Root piece of the blade on a toy tank's rolling arm, 50,000 a year. Origin: the middle one of three pins that run along z; x points to the blade's tip.

The pins stand at y -8, 0 and 8, in holes of 4.9 with counterbores 6.2 by 0.8. On the middle pin, a fork's jaws lie above and below, from z ±4.1 outward, and its web ends at x -3.9. Covers sit at the same height on the outer pins. Cover plates press on from both sides against faces at y ±3.9, with sockets for 4.8 by 1.7 studs at x 16, 24 and 32. They run on to the next blade piece, which starts at x 36.1.

When a child grips the blade, the drive twists it about x with up to 120 N mm before it slips. Keep it light, since it hangs out in front. It will be dropped.

Three pins across and plates running forward make a T. The crossbar is a three-hole beam, 7.4 mm wide and 7.8 thick, that slips between the jaws with 0.2 each side. From it a bar 7.8 mm square runs to x 35.9, with three studs on each side.

The bar is hollow from below to save weight and avoid sink marks, with side walls of 1.5 mm and a roof of 1.4. Such an open channel is weak in twist, so I check that: 120 × 1.5 / 22 = 8 MPa, without help from the plates. ABS takes it, survives falls and grips studs well.

Injection moulding parts the piece through the studs, at mid-height, and the gate is at a free end of the crossbar. Two shallow seams, 0.3 mm wide, cross the top.

The model, in build123d:

```python
"""Blade root. A T: three holes across, and a studded bar forward with two seams in its top."""

import math
from functools import cache
from build123d import *

GRID, THICK, WIDE = 8, 7.8, 7.4  # hole pitch; a beam along and across its holes
HOLE = 4.9
COUNTERBORE = 6.2
COUNTERBORE_DEEP = 0.8
STUD = 4.8
STUD_HIGH = 1.7
CLUTCH = 4.78
RIM = 0.6
RECESS = 0.6
SEAM = 0.3
DRAFT = 0.6
LEAN = math.tan(math.radians(DRAFT))
X, Y, Z = Vector(1, 0, 0), Vector(0, 1, 0), Vector(0, 0, 1)
ON_FLOOR = (Align.CENTER, Align.CENTER, Align.MIN)


def outline(points, plane=Plane.XY, radius=0, grow=0):
    with BuildSketch(plane) as sketch:
        clockwise = sum(a[0] * b[1] - a[1] * b[0] for a, b in zip(points, [*points[1:], points[0]])) < 0
        Polygon(*(points[::-1] if clockwise else points), align=None)
        if grow:
            offset(amount=grow, kind=Kind.INTERSECTION)
        if radius:
            fillet(sketch.vertices(), radius)
    return sketch.sketch


def oblong(x, y, plane=Plane.XY, radius=0, grow=0):
    return outline([(x[0], y[0]), (x[1], y[0]), (x[1], y[1]), (x[0], y[1])], plane, radius, grow)


def turned(*points):
    """A solid of revolution about z through (radius, z)."""
    with BuildPart() as part:
        revolve(outline(points, Plane.XZ), Axis.Z)
    return part.part


def post(radius, root, tip, draft=DRAFT):
    """A drafted round post or core pin along z, of that radius at its tip."""
    return turned((0, root), (radius + math.tan(math.radians(draft)) * abs(tip - root), root), (radius, tip), (0, tip))


def place_at(shape, places, mode=Mode.ADD):
    with Locations(*places):
        add(shape, mode=mode)


@cache
def pin_hole(beyond=0.1):
    """The system's hole: a waist that grips the pin, drafted to a counterbore in each face."""
    seat, face = THICK / 2 - COUNTERBORE_DEEP, THICK / 2 + beyond
    half = [(HOLE / 2 + 0.03, seat), (COUNTERBORE / 2, seat), (COUNTERBORE / 2 + 2 * LEAN * (face - seat), face), (0, face)]
    return turned((HOLE / 2, 0), *half, *[(r, -z) for r, z in half[::-1]])


def studs(places):
    with Locations(*places):
        Cylinder(STUD / 2, STUD_HIGH, align=ON_FLOOR)


def row(count):
    return [(k * GRID, 0) for k in range(count)]


def beam_outline(*legs):
    with BuildSketch() as sketch:
        for start, end in legs:
            middle = (Vector(start) + Vector(end)) / 2
            SlotCenterPoint(middle, end, WIDE)
    return sketch.sketch


@cache
def web_recess():
    """What is sunk in a beam's face between two holes: all but the rims and the holes' rings, and two deeper pockets."""
    with BuildPart() as part:
        mouth, floor, half = THICK / 2 + 0.1, THICK / 2 - RECESS, (GRID - WIDE / 2) / 2
        extrude(oblong((-half, half), (RIM - WIDE / 2, WIDE / 2 - RIM), Plane((0, 0, mouth), X, -Z)), mouth - floor, taper=2)
        place_at(post(COUNTERBORE / 2 + RIM, floor, mouth, 2), [(way * GRID / 2, 0) for way in (-1, 1)], Mode.SUBTRACT)
        place_at(post(0.62, THICK / 2, THICK / 2 - 2), [(0, way * 2.1) for way in (-1, 1)])
    return part.part


def core_outs(holes):
    """Both faces are sunk between neighbouring holes."""
    holes = [Vector(hole) for hole in holes]
    place_at(web_recess(), [Plane((a + b) / 2, b - a, face * Z) for a, b in zip(holes, holes[1:]) for face in (-1, 1)], Mode.SUBTRACT)


def beam(count):
    with BuildPart() as part:
        extrude(beam_outline(((0, 0), row(count)[-1])), THICK / 2, both=True, taper=DRAFT)
        place_at(pin_hole(), row(count), Mode.SUBTRACT)
        core_outs(row(count))
    return part.part


def stud_bar(start, end, stud_xs, solid_end=1.5):
    """A square bar, hollow from below, with studs on both sides."""
    with BuildPart() as part:
        extrude(oblong((start, end), (-THICK / 2, THICK / 2)), THICK / 2, both=True, taper=DRAFT)
        extrude(oblong((start + 1.5, end - solid_end), (-CLUTCH / 2, CLUTCH / 2), Plane.XY.offset(-THICK / 2)), THICK - 1.4, taper=DRAFT, mode=Mode.SUBTRACT)
        studs([Plane((x, way * (THICK / 2 - 0.05), 0), X, way * Y) for x in stud_xs for way in (-1, 1)])
    return part.part


with BuildPart() as part:
    add(stud_bar(WIDE / 2 - 0.3, 4 * GRID + THICK / 2, [k * GRID for k in (2, 3, 4)]))
    place_at(beam(3), [Pos(0, -GRID) * Rot(0, 0, 90)])
    with Locations([(k * GRID, 0, THICK / 2) for k in (2.5, 3.5)]):
        Box(SEAM, GRID, 2 * SEAM, mode=Mode.SUBTRACT)

result = part.part
```
